Diesel and rinse water are filled through two plastic necks on the side of a sprayer robot. Each neck needs a holder on a frame post: two a machine, 300 a year.

- The post is upright and 30 mm wide. Its corners are rounded to 4 mm, which leaves 22 mm of flat on its front face.
- The neck's seat is centred 40 mm ahead of that face and 9 mm inboard of the post's middle.
- The neck leans 48 degrees from the vertical, outward and turned 24 degrees forward, so that a can reaches it.
- It has an M40 thread, a flange of 60 mm above the holder and a nut 46 mm across flats below.
- A can or filling nozzle pushes along the neck with up to 200 N.
- Spilt diesel, water and mud.
- Nothing may stand out beyond the flange by more than 10 mm.

The lean in two directions looks as if it needs a folded bracket, but a flat plate can do it if it is simply welded on at that angle. I point its tail straight back, as nearly as the lean allows. Then the tail's end edge lies parallel to the post's face along its whole width and can be welded without a bevel.

The plate is 4 mm S235, laser-cut. Its head has a radius of 33 mm round a 40.5 mm hole, so flange and nut both bear fully, and it stands out only 3 mm beyond the flange. The tail narrows to an end edge of 26 mm between corners of 2 mm radius; set at a slant, that edge still stays on the post. Its inboard end runs 1 mm onto the rounded corner, where its lower side stands off by under 0.2 mm. Its upper side stands off by 1.2 mm all along, as the plate meets the post at a tilt; the weld fills both gaps.

At the weld, 41 mm from the neck's middle, the push gives 200 x 41 / (26 x 4² / 6) = 118 MPa, half the yield. Both necks lean alike, so one shape serves both.

The part in build123d (millimetres):

```python
"""Neck bracket. The origin is the hole's middle on the plate's underside, and z points up along the leaning neck, whose flange sits on z = 4. Its tail, on +x, is welded to the post's front face."""

import math
from build123d import *

UP = (0, 0, 1)
AFT = (0, -1, 0)
TUBE = 40
POST_Y = (-40, -505)
BAY_FRONT = POST_Y[0] + TUBE / 2
NECK_XY = (501, 20)
NECK_LEAN = 48
NECK_TURN = 24
NECK_THREAD = 40
NECK_BRACKET_T = 4
CUT = Mode.SUBTRACT


def polar(r, degrees):
    return r * math.cos(math.radians(degrees)), r * math.sin(math.radians(degrees))


def curved(rows, plane):
    """A sketch through points (u, v) and arcs (via u, via v, u, v)."""
    with BuildSketch(plane) as sketch:
        with BuildLine():
            for last, row in zip(rows, [*rows[1:], rows[0]]):
                if len(row) == 4:
                    ThreePointArc(last[-2:], row[:2], row[2:])
                elif last[-2:] != row:
                    Line(last[-2:], row)
        make_face()
    return sketch.sketch


def bores(starts, way, d, length):
    add([Solid.make_cylinder(d / 2, length, Plane(p, z_dir=way)) for p in starts], mode=CUT)


def tangents(wheels):
    """For a band anticlockwise round wheels (u, v, r): the direction from each wheel's middle to the run that leaves it, in degrees."""
    return [math.degrees(math.atan2(b[1] - a[1], b[0] - a[0]) - math.acos((a[2] - b[2]) / math.dist(a[:2], b[:2]))) for a, b in zip(wheels, [*wheels[1:], wheels[0]])]


def band(wheels, grow=0):
    """The rows of that band's outline, for curved()."""
    leave, rows = tangents(wheels), []
    for (u, v, r), a, b in zip(wheels, [leave[-1], *leave], leave):
        ends = [(u + (p := polar(r + grow, a + f * ((b - a) % 360)))[0], v + p[1]) for f in (0, 0.5, 1)]
        rows += [ends[0], (*ends[1], *ends[2])]
    return rows


NECK_WAY = Vector(*polar(polar(1, NECK_LEAN)[1], NECK_TURN), polar(1, NECK_LEAN)[0])
NECK_BACK = (Vector(AFT) - NECK_WAY * NECK_WAY.dot(Vector(AFT))).normalized()

tail = (BAY_FRONT - NECK_XY[1] + NECK_WAY.Y * NECK_BRACKET_T) / NECK_BACK.Y
with BuildPart() as bracket:
    extrude(curved(band([(0, 0, 33), (tail - 2, -13, 2), (tail - 2, 13, 2)]), Plane.XY), NECK_BRACKET_T)
    bores([(0, 0, 0)], UP, NECK_THREAD + 0.5, NECK_BRACKET_T)

result = bracket.part
```
